A ball screw runs in a pair of thrust bearings, pushed into an aluminium seat from below. Something has to hold them in. Measure from the bearing's lower face, on the screw axis.

- Presses on the outer ring only: 47 mm outside, 30 mm inside. The inner ring turns.
- The seat has an M52 x 1.5 thread from 2.5 to 9 mm below that face.
- Axial load: 7.5 kN in service, an estimated 25 kN when the actuator hits its end buffer.
- A 24 mm lock nut turns inside it. A 36 mm pulley hub starts 9 mm below the face, and a 51 mm pulley flange 17 mm below.
- Must be tightened from below, after the lock nut.
- 600 pieces a year.

A threaded ring does this job and can go in last. It is turned from C45 bar, M52 x 1.5 outside and 9 mm long, so it ends level with the seat, just where the pulley hub begins.

The bore is 39 mm. That clears the lock nut by 7.5 mm all round and stays off the inner ring, yet leaves a 4 mm wide face on the outer ring: 25,000 / 540 = 46 MPa.

The seat's aluminium thread is the weaker side. After the ring's 1 mm chamfer, 5.5 mm of it engages: 25,000 / (π x 52 x 5.5 / 2) = 56 MPa, which 6061 bears easily.

Two 2.5 mm holes, 4 mm deep on a 45 mm circle, take a pin spanner from below. Slots across the rim would have cut into the short thread. Medium threadlocker on the thread keeps the ring from working loose.

The model, in CadQuery:

```python
"""Bearing retainer. Its lower end lies at z = 0; its upper end meets the bearing's lower face at z = 9."""

import cadquery as cq

SHOULDER_D = 39
RETAINER_D = 52
RETAINER_T = 9
PIN_PCD = 45
PIN_D = 2.5
PIN_DEEP = 4

retainer = (
    cq.Workplane("XY")
    .circle(RETAINER_D / 2)
    .extrude(RETAINER_T)
    .faces("<Z or >Z")
    .edges()
    .chamfer(1)
    .cut(cq.Workplane("XY").circle(SHOULDER_D / 2).extrude(RETAINER_T))
)

pin_holes = (  # for a pin spanner
    cq.Workplane("XY")
    .polarArray(PIN_PCD / 2, 0, 360, 2)
    .circle(PIN_D / 2)
    .extrude(PIN_DEEP)
)

result = retainer.cut(pin_holes)
```
